A brake's friction disc, lined from 50 to 61.2 mm diameter, is pressed with 300 N against this stationary piece, which takes 2.5 N m from it. Three 6 mm spacers with M3 screws through them hold it from a yoke 73 mm across; they stand on a 68 mm circle at 120 degrees, and their ends reach 0.8 mm past the disc's face. Nothing else centres the piece. A hub 29 mm across turns in its middle, and behind the disc's face there are 8 mm to the motor's potted winding, screw heads of 3 mm included, but only 3.9 mm at one place between the screws, where a connector stands. We need 20,000 a year.

The spacers are the only location, so the plate must find its place on them. Three seats, 6.2 mm wide and 0.8 mm deep, take the spacers' ends. They centre the plate and pass its torque, about 25 N at each spacer, so the screws only clamp.

The seats are milled in a blanked ring of S235, then both faces are ground, because the disc's face sets the brake's gap. At 2.8 mm thick, 2 mm remain under each screw head. Plate and heads together take 5.8 of the 8 mm, and the plate passes the connector with 1 mm to spare.

The screw slots are 3.4 mm wide and open at the rim. The seats end 30.9 mm from the axis, outside the lining's 30.6 mm, so the whole lining bears. The 40 mm bore passes the hub with 5.5 mm to spare and lies well inside the lining.

The model, in FreeCAD:

```python
"""Fixed plate."""

import FreeCAD as App
import Part
from FreeCAD import Vector

M25 = 2.5
M3 = 3
M4 = 4
CLEAR = {M25: 2.9, M3: 3.4, M4: 4.5}
YOKE_D = 73
BRAKE_PCD = 68
GUIDE_ANGLE = 60
PLATE_T = 2.8
PLATE_BORE = 40
SPACER_D = 6
GUIDE_PLAY = 0.2
SPACER_SINK = 0.8  # the spacers' ends stand in three seats of the fixed plate, and centre it


def rim_slots(width, depth):
    """Three slots from the screws' circle out past the rim."""
    inner = BRAKE_PCD / 2
    outer = YOKE_D - inner
    r = width / 2
    a, b = Vector(inner, -r, 0), Vector(outer, -r, 0)
    c, d = Vector(outer, r, 0), Vector(inner, r, 0)
    profile = Part.Wire([
        Part.LineSegment(a, b).toShape(),
        Part.LineSegment(b, c).toShape(),
        Part.LineSegment(c, d).toShape(),
        Part.Arc(d, Vector(inner - r, 0, 0), a).toShape(),
    ])
    slot = Part.Face(profile).extrude(Vector(0, 0, depth))
    return [slot.rotated(Vector(0, 0, 0), Vector(0, 0, 1), GUIDE_ANGLE + i * 120) for i in range(3)]


def brake_plate(bore, slot_w, thickness):
    """A ring with three slots for the screws, open at the rim."""
    plate = Part.makeCylinder(YOKE_D / 2, thickness)
    plate = plate.cut(Part.makeCylinder(bore / 2, thickness))
    # the rim's seam falls in a slot
    plate = plate.rotated(Vector(0, 0, 0), Vector(0, 0, 1), GUIDE_ANGLE)
    return plate.cut(rim_slots(slot_w, thickness))


blank = brake_plate(PLATE_BORE, CLEAR[M3], PLATE_T)
plate = blank.cut(rim_slots(SPACER_D + GUIDE_PLAY, SPACER_SINK))

result = plate.removeSplitter()
Part.show(result)
```
